A cable chain beside a moving frame needs a perch for its upper end. The frame offers the vertical outer face of a block 19 mm wide. Taking that face and the underside of the chain's end as datums, the chain is 14 mm wide, its centreline lies 10.5 mm out from the face, and its M3 hole is 5.5 mm forward of the block's middle. Two M3 screws, 8 mm apart and 6.8 mm above the chain's underside, pass through the block into a motor bracket beyond and can hold this part too. A set screw in the same face, 16.8 mm up, must stay within reach. The chain pulls with a few newtons over 151 mm of travel. Yearly need: 30.

The load is small, but the chain must sit square to the block, so I make a small angle. At 30 a year it is milled from solid 6061-T6; a bent piece would need a bend radius just where the chain lies close to the block.

The shelf is 17.5 mm deep, which supports the chain's full width: 10.5 to its centre plus 7. It is 6 mm thick so that the chain's M3 screw gets 6 mm of thread without a nut.

The upright flange is 3 mm thick, enough for the 1.7 mm deep countersinks of the two shared screws. It stops 12 mm up. The set screw's lower edge is at 15.3 mm, so a key still reaches it with the shelf in place. Both legs are 19 mm wide, like the block.

The part in CadQuery (millimetres):

```python
"""Chain shelf."""

import math
import cadquery as cq

CLEARANCE = {2: 2.4, 2.5: 2.9, 3: 3.4, 4: 4.5}
COUNTERSINK = {2: 4.6, 2.5: 5.7, 3: 6.8, 4: 9.1}
FOOT_H = 4
BASE_T = 23
BASE_TOP = FOOT_H + BASE_T
SIDE_X = 217
REAR_SHAFT_Y = 199
BLOCK_W = 19
BLOCK_D = 19
BRACKET_Z, BRACKET_DY = 80, 4
SHELF_T, SHELF_FLANGE_T, SHELF_FLANGE_H = 6, 3, 12
CHAIN_X = -237
LINK_PITCH = 15
LINK_W = 14
LINK_TURN = 36
CHAIN_START_Y = 201
CHAIN_RISE = sum(LINK_PITCH * math.sin(math.radians(k * LINK_TURN)) for k in range(1, 5))
CHAIN_SCREW_Y = CHAIN_START_Y - LINK_PITCH / 2


def make_chain_shelf():
    """Its origin lies on the middle block's outer face, at the height of the shelf."""
    screws_z = BRACKET_Z - BASE_TOP - CHAIN_RISE
    screw_x = CHAIN_X + SIDE_X + BLOCK_W / 2
    end_x = screw_x - LINK_W / 2
    flange_face = cq.Plane(origin=(-SHELF_FLANGE_T, 0, screws_z), xDir=(0, 1, 0), normal=(-1, 0, 0))
    return (
        cq.Workplane("XZ")
        .polyline([
            (end_x, -SHELF_T),
            (0, -SHELF_T),
            (0, SHELF_FLANGE_H),
            (-SHELF_FLANGE_T, SHELF_FLANGE_H),
            (-SHELF_FLANGE_T, 0),
            (end_x, 0),
        ])
        .close()
        .extrude(BLOCK_D / 2, both=True)
        .copyWorkplane(cq.Workplane(flange_face))
        .pushPoints([(-BRACKET_DY, 0), (BRACKET_DY, 0)])
        .cskHole(CLEARANCE[3], COUNTERSINK[3], 90)
        .copyWorkplane(cq.Workplane("XY"))
        .pushPoints([(screw_x, CHAIN_SCREW_Y - REAR_SHAFT_Y)])
        .hole(3)
    )


result = make_chain_shelf()
```
